This part joins a walker's grip bar to the top of its height-adjustable post. Datum: the point where the two axes cross.

The grip bar is a 22 mm tube with a 2 mm wall. It starts 25 mm ahead of the datum and runs rearward through the part. It must come out for service and must not turn in use. The post is an aluminium tube, 28 mm outside, that arrives from below; its upward axis makes 86° with the bar's rearward direction. The post's end will be shaped to fit your part, and the joint there is permanent. On the bar, the brake lever's clamp starts 26 mm behind the datum.

A hand presses down with 600 N at 125 mm behind the datum, and up to 10 mm off the bar's axis. Tools can reach it from above. We build 24 a year.

The hand puts 75 N m into the bar's seat and tries to turn the bar with 6 N m. A split clamp answers both and still releases the bar. I make the barrel 50 mm long, which stays 1 mm clear of the lever's clamp. Over that length the bending becomes about 2.3 kN near each end.

The barrel is 32 mm outside and bored to 22.05 mm, so 5 mm of wall remains under the weld to the post. 6061 suits that weld.

Two ears stand out to one side, 16 mm thick in all, with a 3 mm slit between them. Two M4 screws, 26 mm apart, go in from above: the upper ear is drilled clear and the lower one tapped. Spreading them along the barrel grips the bar evenly. The ears are cut back 6 mm between the screws, and 5.5 mm fillets blend them into the barrel.

It is milled from flat bar. Bore and slit come after welding, so heat can't distort the fit.

The part in CadQuery (millimetres):

```python
"""Handle head. The origin is where the axes of bar and post cross; Z runs along the bar, Y points up and X toward the ears."""

import cadquery as cq

BARREL_D = 32
BARREL_L = 50
BAR_D = 22
EAR_L, EAR_T, EAR_SLIT, EAR_SCREW, EAR_PITCH, EAR_FILLET = 26, 16, 3, 21, 26, 5.5
WAIST_W, WAIST_DEPTH = 12, 6  # between the two screw bosses
CLEAR = {3: 3.4, 4: 4.5, 5: 5.5, 6: 6.6, 8: 8.5}

ears = cq.Workplane("XY").box(EAR_L, EAR_T, BARREL_L, centered=(False, True, True))
slit = cq.Workplane("XY").box(EAR_L, EAR_SLIT, BARREL_L, centered=(False, True, True))
waist = (
    cq.Workplane("XY")
    .box(WAIST_DEPTH, 2 * EAR_T, WAIST_W, centered=(False, True, True))
    .translate((EAR_L - WAIST_DEPTH, 0, 0))
)

screws = cq.Workplane("XZ").pushPoints([(EAR_SCREW, i * EAR_PITCH / 2) for i in (-1, 1)])
clearance_holes = screws.circle(CLEAR[4] / 2).extrude(-EAR_T / 2)
thread_holes = screws.circle(4 / 2).extrude(EAR_T / 2)

head = (
    cq.Workplane("XY")
    .cylinder(BARREL_L, BARREL_D / 2)
    .union(ears)
    .edges("|Z").edges("<X").fillet(EAR_FILLET)
    .edges("|Z").edges(">X").fillet(1)
    .faces(">Z").workplane(origin=(0, 0, 0)).hole(BAR_D + 0.05)
    .cut(slit)
    .cut(waist)
    .cut(clearance_holes)
    .cut(thread_holes)
)

result = head
```
